A robotic mower's cover sheds rain and floats on four buffers with M6 studs at x 262, y ±122 and x -96, y ±118, z 201 (mm from axle, middle plane and ground); a 15 N knock moves it 2 mm. It carries a bumper below z 142.5 (screws at x 165, 320, 385; y ±130, ±125, ±58; z 214, 190, 176) whose tongue rises to z 147.2 inside the cover's edge, a rear wall (x -130, -120, -72; y ±54, ±92, ±133.5; z 221), arch trims (x -47, 55; y ±134; z 228, 219), a stop-switch carrier (x -30, -78; y ±62; z 231), a 125 wide hatch hinged at x 218, z 227.4, two forward-looking 14 mm sensors at y ±97, z 248, and a 20 × 5 magnet at x 300, z 174. Four cable clips are screwed under it (x 42, 18, 165, 300; y 111, -78, 82, 60; z 237.2, 244, 212, 198). A stop cap (x -89 to -39, 105 wide) and an 11 × 18 rain sensor at x -15 come up through openings behind the hatch. Beside it turn wheels of radius 110, from y ±148 to ±193; beneath lies a console 116 wide from x -2 to 202, z 216, its knob reaching z 234. It must stay under 310 high, outdoors; 20,000 a year.

A large visible cover in the sun, at this volume, is moulded in ASA with a 2.5 mm wall. Two roof planes fall 12.7° from a ridge at z 275, so rain runs off to nose and tail.

The hatch lies flush in a well 14 mm deep, and up to 21.5 mm under the ridge, with an opening over the console. A trough at the well's front lets the hatch's tail swing down, and its rear wall stops the hatch when open. The hinge slots also drain it.

Two scoops in the roof give the sensors a clear view forward. Their holes are the only features that don't draw vertically, and two long pins form them.

Every screw boss hangs from the roof and opens downward, so no screw shows outside. The four buffer seats are ribbed, because knocks pass through them, and take brass M6 inserts. The lowest 10 mm of each hole is 8 mm wide, as the usual M6 insert needs, which leaves 3 mm of wall; a 7 mm hole would be 1 mm too tight, and the boss could split. Ribs inside the nose back the bumper's tongue when it hits something.

Behind a visible 2.5 mm wall, a root thicker than 1.5 mm leaves a sink mark outside. The ribs are therefore 1.5 mm at the root, with 0.25° of draft; where the nose ribs back the tongue, 1 mm is left. The bosses can't be so thin: at the root their walls reach 3 mm round the screws, 2.6 mm round the magnet and 3.7 mm at the buffer seats. So each boss under a visible wall stands in a ring groove 0.8 mm deep, and its hole runs on to the same depth, which leaves 1.7 mm of roof there; the magnet's wide tube has a second groove inside instead. In the bosses for the hatch's hinges (x 218, y ±79), holes only 8.5 mm deep would leave a solid root 6 mm across.

The grooves make the bosses' marks fainter, but don't remove them all: they will still show at the four buffer seats, and may show at the screws. A fine grain on the roof's outside makes them less plain. The hatch lies flush in the roof, so the same grain is asked of its designer.

The model, in FreeCAD:

```python
"""Shell."""

import FreeCAD as App
import Part
from FreeCAD import Vector
import math

WALL = 2.5  # covers
DRAFT = 1
FINE_DRAFT = 0.6  # bosses and deep walls
RIB_T, RIB_DRAFT = 1.5, 0.25  # ribs, at the root; the bosses' holes have the same draft
SINK_W, SINK_H = 1.5, 0.8  # a ring groove in the roof's inside round each boss's root, against sink marks
GLUE_GAP = 0.1  # on a diameter
BOSS_D = 8
PILOT_D = 3.1
SMALL_BOSS_D = 6
SMALL_PILOT_D = 2.3
RIDGE_X, RIDGE_Y, RIDGE_Z = 31, 108, 275
ROOF_FALL = 0.225  # both roof planes, mm per mm
NOSE_X, TAIL_X, CREASE_Y = 365, -115, 146  # the ends of the crease
SEAM_Z = 142.5
ARCH_X, ARCH_SEAM_X = 91.5, 125.5  # the arch's front edge at the crease and at the seam
LIP = 6  # the shell's edge below the crease and round the tail
BROW_LINE = [(60, 145.3), (362, 145.3), (364.5, 144.4), (366.5, 142.5), (394, 91.5), (419, 0)]
SEAM_LINE = [(60, 169.5), (315, 169.5), (345, 159.5), (373.5, 140), (406.5, 80), (421.5, 0)]
TAIL_LINE = [(TAIL_X, 145), (-137, 86), (-153, 20), (-155.5, 0)]  # a side arc and half of the middle arc
DECK_PLAN, DECK_PLAN_Z, DECK_DRAFT = [(6, 0), (-10.5, 82), (-170, 117)], 253, 12
DECK_ARC = [(-172, 232), (-70, 246), (14, 253.5)]  # the stop deck, from the side
SCOOP_PLAN, SCOOP_PLAN_Z, SCOOP_DRAFT = [(71, 86.7), (71, 108), (225, 121.4), (225, 67.6)], 266, 4
SCOOP_FLOOR_Z, SCOOP_END_X = 239.5, 211
SONAR_Y, SONAR_Z, SONAR_D = 97, 248, 14
WELL_PLAN, WELL_Z, WELL_DEPTH = [(235, 63.3), (-20, 62.8)], 215, 14
WINDOW_PLAN, WINDOW_Z = [(194, 53), (25, 53)], 219.5  # opening over the console
HATCH_PLAN = [(234, 62.6), (-20, 63)]
BEVEL_L, BEVEL_H = 4.5, 2.2  # on the shell, along the hatch's front edge
HINGE_X, HINGE_SINK, HINGE_PIN_D, HATCH_OPEN = 218, 5.5, 5, 92
HATCH_TAIL_H, TROUGH_Z = 7, 208.5  # ahead of the hinge the hatch swings down into a trough, and stops on its rear wall
HINGE_SCREW_Y, HINGE_SEAT_Z = 79, 220
TONGUE_H = 5
TONGUE_IN = 6.3
NOSE_RIBS = [((399, 0), (425, 0)), ((395, 44), (425, 44)), ((375, 100), (405, 100)), ((280, 150), (280, 175)), ((200, 150), (200, 175))]  # they back the bumper's tongue in a knock
CATCH_X, CATCH_D, CATCH_H = 19, 6, 3  # hatch magnets
STOP_PLAN, STOP_GAP = [(-39, 46.5), (-73, 52.5), (-89, 44.5)], 1.3
STOP_FOOT = 238
STOP_PIVOT_X = -19
STOP_STUB_D = 4
STOP_ARM_Y = 30
STOP_ARM_T = 4
SADDLE_T = 3.6
RAIN_X = -15
RAIN_L = 11
RAIN_W = 18
REAR_SHELF_Z = 221
BUMPER_SCREWS = [(165, 130, 214), (320, 125, 190), (385, 58, 176)]
REAR_SCREWS = [(-130, 54, REAR_SHELF_Z), (-120, 92, REAR_SHELF_Z), (-72, 133.5, REAR_SHELF_Z)]
TRIM_SCREWS = [(-47, 134, 228), (55, 134, 219)]
CARRIER_Z = 231
CARRIER_SCREWS = [(-30, 62, CARRIER_Z), (-78, 62, CARRIER_Z)]
POSTS, POST_Z = [(262, 122), (-96, 118)], 201  # the shell's seats on its buffers
SEAT_D, POST_INSERT_D, POST_INSERT_L, POST_GUSSET = 14, 8, 10, 17  # the usual M6 heat-set insert needs a hole of 8
LIFT_MAGNET_XS, LIFT_MAGNET_Z, LIFT_MAGNET_D, LIFT_MAGNET_H = (300, -38), 174, 20, 5  # on the middle line, each over a three-axis Hall sensor
SHELL_CLIPS = [(42, 111, 237.2, 90), (18, -78, 244, 180), (165, 82, 212, -90), (300, 60, 198, -90)]


def slope(degrees):
    return math.tan(math.radians(degrees))


def polar(r, degrees):
    return r * math.cos(math.radians(degrees)), r * math.sin(math.radians(degrees))


def roof_z(x):
    return RIDGE_Z - ROOF_FALL * abs(x - RIDGE_X)


def crease_z(x):
    return roof_z(TAIL_X) + (roof_z(NOSE_X) - roof_z(TAIL_X)) * (x - TAIL_X) / (NOSE_X - TAIL_X)


def arch_x(z):
    return ARCH_SEAM_X + (ARCH_X - ARCH_SEAM_X) * (z - SEAM_Z) / (crease_z(ARCH_X) - SEAM_Z)


def both(half):
    """A whole outline from its left half."""
    return [*half, *[(x, -y) for x, y in reversed(half) if y]]


def pairs(spots):
    """Each spot on the left, then on the right."""
    return [(x, side * y, *rest) for x, y, *rest in spots for side in (1, -1)]


def oblong(x, y, length, width):
    return [(x + i * length / 2, y + j * width / 2) for i, j in ((-1, -1), (1, -1), (1, 1), (-1, 1))]


def corners(points):
    """For each corner: its point, the ways to its neighbours, and 1 if it is convex, else -1."""
    spots = [Vector(x, y, 0) for x, y in points]
    turn = sum(a.cross(b).z for a, b in zip(spots, spots[1:] + spots[:1]))
    for before, p, after in zip(spots[-1:] + spots, spots, spots[1:] + spots[:1]):
        a, b = (before - p).normalize(), (after - p).normalize()
        yield p, a, b, math.copysign(1, b.cross(a).z * turn)


def inset(points, by):
    moved = [p + (a + b) * (by * way / abs(a.cross(b).z)) for p, a, b, way in corners(points)]
    return [(p.x, p.y) for p in moved]


def rounded(points, r, z, by=0):
    """A closed outline at height z with corner radius r (one, or one a corner), set in by `by`."""
    radii = r if isinstance(r, list) else [r] * len(points)
    ends, edges = [], []
    for (p, a, b, way), radius in zip(corners(inset(points, by)), radii):
        p, half = p + Vector(0, 0, z), a.getAngle(b) / 2
        radius = radius and max(radius - way * by, 0.3)
        run = radius / math.tan(half)
        ends.append((p + a * run, p + (a + b).normalize() * (radius / math.sin(half) - radius), p + b * run))
    for (start, middle, end), following in zip(ends, ends[1:] + ends[:1]):
        if (end - start).Length > 1e-6:
            edges.append(Part.Arc(start, middle, end).toShape())
        edges.append(Part.makeLine(end, following[0]))
    return Part.Wire(edges)


def drafted(points, r, z0, z1, draft=DRAFT, by=0):
    """The outline, set in by `by` at z0, narrowing toward z1 (widening, if the draft is negative)."""
    return Part.makeLoft([rounded(points, r, z0, by), rounded(points, r, z1, by + abs(z1 - z0) * slope(draft))], True, True)


def cone(x, y, z0, z1, d, draft=FINE_DRAFT):
    """A boss or hole of diameter d at z0, widening toward z1 (narrowing, if the draft is negative)."""
    if not draft:
        return Part.makeCylinder(d / 2, z1 - z0, Vector(x, y, z0))
    return Part.makeCone(d / 2, d / 2 + (z1 - z0) * slope(draft), z1 - z0, Vector(x, y, z0))


def across(profile, half=250):
    """A side profile of (x, z) points, drawn out to both sides."""
    points = [Vector(x, -half, z) for x, z in profile]
    return Part.Face(Part.makePolygon(points + points[:1])).extrude(Vector(0, 2 * half, 0))


def trimmed(shape, point, normal):
    """The shape without all that lies beyond the plane, on its normal's side."""
    block = Part.makeBox(2000, 2000, 1000, Vector(-1000, -1000, 0))
    place = App.Placement(point, App.Rotation(Vector(0, 0, 1), normal))
    return shape.cut(block.transformed(place.toMatrix()))


def rib(start, end, z0, z1, t=RIB_T):
    """A drafted rib between two points in plan, t thick at its root z0."""
    a, b = Vector(*start), Vector(*end)
    side = (b - a).normalize().cross(Vector(0, 0, t / 2))
    return drafted([(p.x, p.y) for p in (a + side, b + side, b - side, a - side)], 0, z0, z1, RIB_DRAFT)


def nose_wire(line, height, by=0):
    """A closed outline round the nose: sides, corner arcs and front arcs. height gives z for each x."""
    p = [Vector(x, y, height(x)) for x, y in inset(both(line), by)]
    arcs = [Part.Arc(*p[k:k + 3]).toShape() for k in (1, 3, 5, 7)]
    return Part.Wire([Part.makeLine(p[0], p[1]), *arcs, Part.makeLine(p[9], p[10]), Part.makeLine(p[10], p[0])])


def nose_body(line0, z0, line1, z1, by0=0, by1=0):
    return Part.makeLoft([nose_wire(line0, lambda x: z0, by0), nose_wire(line1, lambda x: z1, by1)], True, True)


def tail_wire(z, by, front):
    p = [Vector(x, y, z) for x, y in inset(both([(front, TAIL_LINE[0][1]), *TAIL_LINE]), by)]
    arcs = [Part.Arc(*p[k:k + 3]).toShape() for k in (1, 3, 5)]
    return Part.Wire([Part.makeLine(p[0], p[1]), *arcs, Part.makeLine(p[7], p[8]), Part.makeLine(p[8], p[0])])


def flipped(shape):
    return shape.mirror(Vector(0, 0, 0), Vector(0, 1, 0))


HINGE_Z = roof_z(HINGE_X) - HINGE_SINK
TROUGH_X = HINGE_X + polar(HATCH_PLAN[0][0] - HINGE_X, HATCH_OPEN)[0] - polar(HATCH_TAIL_H, HATCH_OPEN)[1]
WELL_FLOOR_Z = DECK_ARC[-1][1]
WELL_KNEE_X = RIDGE_X + (RIDGE_Z - WELL_DEPTH - WELL_FLOOR_Z) / ROOF_FALL
SADDLE_YS = [y + k * (STOP_ARM_T + SADDLE_T + 0.6) / 2 for y in (STOP_ARM_Y, -STOP_ARM_Y) for k in (1, -1)]


def under_roof(depth):
    """All that lies more than `depth` under the two roof planes and the two long facets."""
    ridge = Vector(RIDGE_X, RIDGE_Y, RIDGE_Z)
    nose, tail = [Vector(x, CREASE_Y, roof_z(x)) - ridge for x in (NOSE_X, TAIL_X)]
    facet = nose.cross(tail).normalize()
    body = Part.makeBox(700, 500, 200, Vector(-220, -250, 100))
    for side, normal in ((1, Vector(ROOF_FALL, 0, 1)), (1, Vector(-ROOF_FALL, 0, 1)), (1, facet), (-1, Vector(facet.x, -facet.y, facet.z))):
        normal.normalize()
        body = trimmed(body, Vector(RIDGE_X, side * RIDGE_Y, RIDGE_Z) - normal * depth, normal)
    return body


def shell_body(depth):
    """The shell as a solid, or the room that lies `depth` under its skin."""
    brow = nose_wire(BROW_LINE, lambda x: crease_z(x) + 2, depth)
    body = Part.makeLoft([nose_wire(SEAM_LINE, lambda x: SEAM_Z, depth), brow], True, True)
    body = body.cut(across([(0, 100), (arch_x(100), 100), (arch_x(260), 260), (0, 260)]))
    # The lip over the arches and round the tail; inside, it opens downward
    low, high = (depth - 0.4, depth + 1) if depth else (-0.6, 1)
    body = body.fuse(Part.makeLoft([tail_wire(190, low, NOSE_X - 10), tail_wire(280, high, NOSE_X - 10)], True, True))
    return body.common(under_roof(depth))


def shell_edge():
    """The shell's lower edge from the side, from the tail to the seam."""
    arch_z = crease_z(ARCH_X) - LIP
    return [(-220, roof_z(-220) - LIP), (TAIL_X, roof_z(TAIL_X) - LIP), (arch_x(arch_z), arch_z), (ARCH_SEAM_X, SEAM_Z)]


def over_deck(depth):
    """All that lies over the stop deck, the floor of the hatch's well and its trough, these lowered by `depth`."""
    arc, brink = [Vector(x, -150, z - depth) for x, z in DECK_ARC], TROUGH_X - depth - 0.15
    floor = [(WELL_KNEE_X, WELL_FLOOR_Z), (brink, roof_z(brink) - WELL_DEPTH), (TROUGH_X - depth, TROUGH_Z), (250, TROUGH_Z)]
    rest = [arc[2], *[Vector(x, -150, z - depth) for x, z in floor], Vector(250, -150, 300), Vector(arc[0].x, -150, 300), arc[0]]
    return Part.Face(Part.Wire([Part.Arc(*arc).toShape(), *Part.makePolygon(rest).Edges])).extrude(Vector(0, 300, 0))


def deck_hollow(grow):
    return drafted(both(DECK_PLAN), [30, 9, 0, 0, 9], 228, 290, -DECK_DRAFT, (DECK_PLAN_Z - 228) * slope(DECK_DRAFT) - grow)


def scoop(grow):
    """The left ultrasonic scoop, or the outside of its walls."""
    rear = SCOOP_PLAN[0][0]
    body = drafted(SCOOP_PLAN, 3, 225, 280, -SCOOP_DRAFT, (SCOOP_PLAN_Z - 225) * slope(SCOOP_DRAFT) - grow)
    down = Vector(roof_z(SCOOP_END_X) - SCOOP_FLOOR_Z, 0, rear - SCOOP_END_X)
    return trimmed(body, Vector(rear, 0, SCOOP_FLOOR_Z - grow), down)


def shell_hollows(grow):
    """The stop deck, the hatch's well and the scoops, or the outside of their walls."""
    well = drafted(both(WELL_PLAN), [4, 0, 0, 4], WELL_Z - 10, 290, -FINE_DRAFT, 0.1 - grow)
    hollows = deck_hollow(grow).fuse(well).common(over_deck(grow))
    return hollows.fuse([scoop(grow), flipped(scoop(grow))])


def hinge_slot():
    """The left hinge pin's way through the wall of the well, open downward; it also drains the trough."""
    return drafted(oblong(HINGE_X, WELL_PLAN[0][1] + 1.5, HINGE_PIN_D + 0.3, 3.6), 0, HINGE_Z + HINGE_PIN_D / 2 + 0.15, 205, -FINE_DRAFT)


def hatch_bevel():
    front = WELL_PLAN[0][0]
    body = drafted(oblong(front - 1, 0, 2 * BEVEL_L + 4, 2 * HATCH_PLAN[0][1]), 4, WELL_Z, 240, -FINE_DRAFT)
    return trimmed(body, Vector(front, 0, roof_z(front) - BEVEL_H), Vector(BEVEL_H - ROOF_FALL * BEVEL_L, 0, -BEVEL_L))


def magnet_post(x, top):
    post = cone(x, 0, LIFT_MAGNET_Z, top, LIFT_MAGNET_D + 3)
    post = post.cut(cone(x, 0, LIFT_MAGNET_Z, LIFT_MAGNET_Z + LIFT_MAGNET_H, LIFT_MAGNET_D + GLUE_GAP, 0))
    return post.cut(cone(x, 0, LIFT_MAGNET_Z, top, LIFT_MAGNET_D - 1, -RIB_DRAFT))


def sonar_hole(side, length=12):
    return Part.makeCylinder((SONAR_D + GLUE_GAP) / 2, length, Vector(SCOOP_PLAN[0][0] - 6, side * SONAR_Y, SONAR_Z), Vector(1, 0, 0))


def deck_openings():
    """For the stop cap and for the rain sensor."""
    return [drafted(both(STOP_PLAN), 5, 238, 260, -DRAFT, -STOP_GAP), drafted(oblong(RAIN_X, 0, RAIN_L, RAIN_W), 2.5, 245, 260, -DRAFT, -0.7)]


screws = pairs(BUMPER_SCREWS + REAR_SCREWS + TRIM_SCREWS + CARRIER_SCREWS) + [clip[:3] for clip in SHELL_CLIPS]
hinges = pairs([(HINGE_X, HINGE_SCREW_Y, HINGE_SEAT_Z)])
walls = shell_hollows(WALL)
room = shell_body(WALL).cut(walls)

solids = [cone(x, y, z, 280, BOSS_D) for x, y, z in screws]
solids += [cone(x, y, z, 280, SMALL_BOSS_D) for x, y, z in hinges]
solids.append(magnet_post(LIFT_MAGNET_XS[0], 280))
for x, y in pairs(POSTS):
    gussets = [((x - POST_GUSSET, y), (x + POST_GUSSET, y)), ((x, y), (x, y - math.copysign(POST_GUSSET, y)))]
    solids += [cone(x, y, POST_Z, 280, SEAT_D), *[rib(start, end, roof_z(x) + 3, POST_Z + 5) for start, end in gussets]]
bosses = solids[0].multiFuse(solids[1:])
bosses = bosses.cut([cone(x, y, z, 280, PILOT_D, -RIB_DRAFT) for x, y, z in screws])
bosses = bosses.cut([cone(x, y, z, 280, SMALL_PILOT_D, 0) for x, y, z in hinges])
bosses = bosses.cut([cone(x, y, POST_Z, POST_Z + POST_INSERT_L, POST_INSERT_D, 0) for x, y in pairs(POSTS)])
bosses = bosses.cut([cone(x, y, POST_Z, 280, POST_INSERT_D - 0.1, -RIB_DRAFT) for x, y in pairs(POSTS)])
bosses = bosses.common(under_roof(WALL - SINK_H - 0.3))
bosses = bosses.cut(walls.translated(Vector(0, 0, SINK_H + 0.3)))

# the hatch magnet's boss and the console opening's frame; they have no grooves, and end in the floor of the well
under_floors = cone(CATCH_X, 0, WELL_FLOOR_Z - CATCH_H - 1.5, 280, CATCH_D + 4)
under_floors = under_floors.fuse(drafted(both(WINDOW_PLAN), 10, WINDOW_Z, 280, -2, -WALL))
# Ribs that keep the stop cap's stubs in their saddles
under_floors = under_floors.fuse([rib((STOP_PIVOT_X - 4, y), (STOP_PIVOT_X + 4, y), 260, STOP_FOOT + STOP_STUB_D / 2 + 0.2) for y in SADDLE_YS])
under_floors = under_floors.common(under_roof(WALL - 0.3))
under_floors = under_floors.cut(shell_hollows(WALL - 0.3))

# the bosses stand in the grooves, and leave a ring open
rings = [cone(x, y, z, 280, BOSS_D + 2 * SINK_W) for x, y, z in screws]
rings += [cone(x, y, z, 280, SMALL_BOSS_D + 2 * SINK_W) for x, y, z in hinges]
rings += [cone(x, y, POST_Z, 280, SEAT_D + 2 * SINK_W) for x, y in pairs(POSTS)]
# The magnet's tube is wide, so the roof keeps its thickness in the middle
ring = cone(LIFT_MAGNET_XS[0], 0, LIFT_MAGNET_Z, 280, LIFT_MAGNET_D + 3 + 2 * SINK_W)
rings.append(ring.cut(cone(LIFT_MAGNET_XS[0], 0, LIFT_MAGNET_Z, 280, LIFT_MAGNET_D - 1 - 2 * SINK_W, -RIB_DRAFT)))
grooves = rings[0].multiFuse(rings[1:])
grooves = grooves.common(under_roof(WALL - SINK_H))
grooves = grooves.cut(walls.translated(Vector(0, 0, SINK_H)))

# each rib has a notch for the bumper's tongue
notch = SEAM_Z + TONGUE_H + 0.5
rib_room = nose_body(SEAM_LINE, SEAM_Z, SEAM_LINE, notch, TONGUE_IN + 0.6, TONGUE_IN + 0.4)
rib_room = rib_room.fuse(drafted(oblong(300, 0, 300, 400), 0, notch, 210, 0))
inside = shell_body(WALL - 0.3)
blanks = [rib(start, end, 205, SEAM_Z + 0.5) for start, end in NOSE_RIBS]
blanks += [flipped(blank) for blank in blanks[1:]]
ribs = [blank.common(rib_room).common(inside) for blank in blanks]

shell = shell_body(0).cut(room)
shell = shell.cut(across([*shell_edge(), (ARCH_SEAM_X, 100), (-220, 100)]))
shell = shell.cut(shell_hollows(0))
shell = shell.cut(grooves)
shell = shell.fuse([bosses, under_floors, *ribs])
shell = shell.cut(drafted(both(WINDOW_PLAN), 10, WINDOW_Z - 1, 280, -2))
shell = shell.cut(deck_openings())
shell = shell.cut(cone(CATCH_X, 0, WELL_FLOOR_Z - CATCH_H, WELL_FLOOR_Z + 1, CATCH_D + GLUE_GAP, 0))
shell = shell.cut([sonar_hole(1), sonar_hole(-1), hinge_slot(), flipped(hinge_slot()), hatch_bevel()])

result = shell.removeSplitter()
Part.show(result)
```
